Please design the ram of a 20 t hand press: 694 bar on a 60 mm bore, 196 kN downward.

Heights are from its lower end, with the ram up. The cylinder's cap stops it at 293 mm. A bronze guide, bored 48.14 mm, has its top at 76 mm and must stop the piston after 145 mm. The piston runs on a 9.5 x 2.5 mm band and seals with a 50 x 60 x 7 mm U-cup.

From below comes an M44 x 1.5 nut. Its end face, 33 to 42 mm across, takes the force at 33 mm, and the nut must be locked once tight. The 32 mm spindle in it reaches up to 117 mm. From above, a 35 mm wide return spring starts at 139 mm. An M8 screw holds its anchor, with an 8 x 12 x 1 mm copper ring under the head to keep the oil in, and the head reaching down to 120 mm; the spring pulls up to 590 N.

The lower end meets damp and grit. Life is 50,000 pressings; quantity, 1,500 a year.

Spindle and spring both have to fit inside the ram, so it is bored from each end, with a 10 mm web between. An 8.2 mm hole in the web takes the spring's screw.

The rod is 48 mm across. The upper pocket, 36 mm wide, is full of oil. Its thinnest wall is at the grinding run-out under the piston, 47.4 mm across: 126 kN / 747 mm² = 168 MPa of compression, with 259 MPa of hoop stress. Round the 33 mm spindle pocket it is 196 kN / 954 mm² = 205 MPa, and the shoulder above the nut bears 196 kN / 530 mm² = 370 MPa. These call for a quenched and tempered steel, 42CrMo4.

The piston is 59.8 mm across, grooved for band and cup. Its underside lies at 221 mm, which gives the 145 mm of travel.

The ram is turned, ground and hard chromed against rust and grit. With 0.02 mm of chrome it has 0.1 mm of play in the guide. Near the lower end, an M4 hole takes the nut's locking screw, and a 5 mm hole a pin spanner that holds the ram while the nut is tightened.

CAD program (FreeCAD, mm):

```python
"""Ram."""

import FreeCAD as App
import Part
from FreeCAD import Vector

NX = Vector(-1, 0, 0)
PY = Vector(0, 1, 0)
BORE, STROKE = 60, 145
BARREL_Z0 = 1453
BARREL_L = 292
THREAD_RELIEF = 3.15
CAP_Z = BARREL_Z0 + BARREL_L
CAP_SPIGOT = 45
ANCHOR_HOLE = 8.2
RAM_D, RAM_Z0 = 48, 1407
RAM_L = CAP_Z - CAP_SPIGOT - RAM_Z0
RAM_WEB = (129, 139)  # between the spindle's pocket and the oil
CUP_SEAT, CUP_ROOT, CUP_WIDTH = RAM_L - 13, 50, 7.5  # U-cup 50 x 60 x 7
WEAR_SEAT, WEAR_ROOT, WEAR_WIDTH = RAM_L - 30, 55, 9.7  # guide band 9.5 x 2.5
PISTON_D, PISTON_LIP, RUN_OUT = BORE - 0.2, BORE - 3, 0.3
GUIDE_L = 30
STOP_EDGE = 0.2
RAM_STOP = BARREL_Z0 + GUIDE_L + STROKE - RAM_Z0
SPRING_ROOM = 36
SPINDLE_D = 32
NUT_Z = 1404
NUT_L = 36
NUT_THREAD = 44
NUT_SEAT_L = NUT_Z + NUT_L - RAM_Z0  # the nut's end bottoms on the ram's shoulder, at 370 MPa under rated force
NUT_LOCK_Z = 5
NUT_LOCK_D = 4
RAM_SPANNER_D = 5
SPINDLE_ROOM = SPINDLE_D + 1


def turned(steps):
    """A piece turned about z, from the (diameter, z) corners of its half section."""
    points = [Vector(d / 2, 0, z) for d, z in steps]
    section = Part.Face(Part.makePolygon(points + points[:1]))
    return section.revolve(Vector(0, 0, 0), Vector(0, 0, 1), 360)


cup_end = CUP_SEAT + CUP_WIDTH
ram = turned([
    # spindle's pocket
    (ANCHOR_HOLE, RAM_WEB[0]),
    (SPINDLE_ROOM, RAM_WEB[0]),
    (SPINDLE_ROOM, NUT_SEAT_L),
    # thread relief
    (NUT_THREAD + 0.4, NUT_SEAT_L),
    (NUT_THREAD + 0.4, NUT_SEAT_L - THREAD_RELIEF),
    (NUT_THREAD, NUT_SEAT_L - THREAD_RELIEF),
    (NUT_THREAD, 0),  # M44 x 1.5
    (RAM_D - 1.5, 0),
    (RAM_D, 2),
    # run-out for the wheel
    (RAM_D, RAM_STOP - 2),
    (RAM_D - 2 * RUN_OUT, RAM_STOP - 2),
    (RAM_D - 2 * RUN_OUT, RAM_STOP),
    # piston
    (PISTON_D - 2 * STOP_EDGE, RAM_STOP),
    (PISTON_D, RAM_STOP + STOP_EDGE),
    # guide band's groove
    (PISTON_D, WEAR_SEAT),
    (WEAR_ROOT, WEAR_SEAT),
    (WEAR_ROOT, WEAR_SEAT + WEAR_WIDTH),
    (PISTON_D, WEAR_SEAT + WEAR_WIDTH),
    # U-cup's groove
    (PISTON_D, CUP_SEAT),
    (CUP_ROOT, CUP_SEAT),
    (CUP_ROOT, cup_end),
    (PISTON_LIP, cup_end),
    (PISTON_LIP, RAM_L - 3),
    (PISTON_LIP - 3, RAM_L),
    # spring's pocket
    (SPRING_ROOM, RAM_L),
    (SPRING_ROOM, RAM_WEB[1]),
    (ANCHOR_HOLE, RAM_WEB[1]),
])

lock_at = Vector(0, 0, NUT_LOCK_Z)
ram = ram.cut(Part.makeCylinder(NUT_LOCK_D / 2, RAM_D, lock_at, PY))  # M4
ram = ram.cut(Part.makeCylinder(RAM_SPANNER_D / 2, RAM_D, lock_at, NX))  # a pin spanner holds the ram while the nut is tightened

result = ram
Part.show(result)
```
